After a motor's stator is wound, each slot is still open toward the spinning rotor. This part shuts it from inside.

- Slot mouth: 2.2 wide, between two tooth tips whose inner faces lean 30° to each other.
- The tips are lined with film. Measured along each tooth's centre line, the film's surface is at radius 23.0 and the coils start at 23.3. The film also covers the tooth's flank, 2.95 from that centre line.
- The stack is 60 long, and its slot lining stands out 2 at each end.
- It goes in endwise, past finished coils, and resin then bonds it.
- It must insulate and must not enter the bore.
- Twelve per motor, 120,000 a year.

Only 0.3 mm is free between the lined tooth tips and the coils, so the wedge is 0.25 mm polyester film. It is stiff enough to be pushed in endwise, and insulates as well as the lining it lies on.

One lengthwise crease lets it lie on both tips, which slope 15° each way. A flat strip would rest on the edges of the mouth and press its own edges into the coils.

It is about 5.5 mm wide over a 2.2 mm mouth, so it laps each tip by some 1.7 mm and cannot slip through. Its edges stop 0.35 mm short of the lined flanks. At 64 mm it is as long as the lining, so no wire is bare at the ends.

The model, in CadQuery:

```python
"""Slot wedge."""

from math import cos, radians, sin
import cadquery as cq

SHEET, SHEETS = 0.5, 120  # laminations
STACK_L = SHEET * SHEETS
TEETH = 12
SHOE_R = 22.8
LINER_T, LINER_BEND, LINER_OVER = 0.2, 0.3, 2
WEDGE_T, WEDGE_EDGE = 0.25, 3.3  # a film wedge shuts each slot, and reaches to the corners of its liner
WEDGE_L = STACK_L + 2 * LINER_OVER


def turned(point, angle):
    x, y = point
    return x * cos(radians(angle)) - y * sin(radians(angle)), x * sin(radians(angle)) + y * cos(radians(angle))


def wedge_line(inset):
    """One face of the wedge: it lies on the liner's two ends, across the slot's mouth."""
    half = 180 / TEETH
    x, y = turned((SHOE_R + LINER_T + inset, WEDGE_EDGE), -half)
    return [(x, y), ((SHOE_R + LINER_T + inset) / cos(radians(half)), 0), (x, -y)]


outer, inner = wedge_line(WEDGE_T), wedge_line(0)

wedge = (
    cq.Workplane("XY")
    .polyline([*outer, *inner[::-1]])
    .close()
    .extrude(WEDGE_L)
    .edges(cq.selectors.NearestToPointSelector((*inner[1], WEDGE_L / 2)))
    .fillet(LINER_BEND)
    .edges(cq.selectors.NearestToPointSelector((*outer[1], WEDGE_L / 2)))
    .fillet(LINER_BEND + WEDGE_T)
)

result = wedge
```
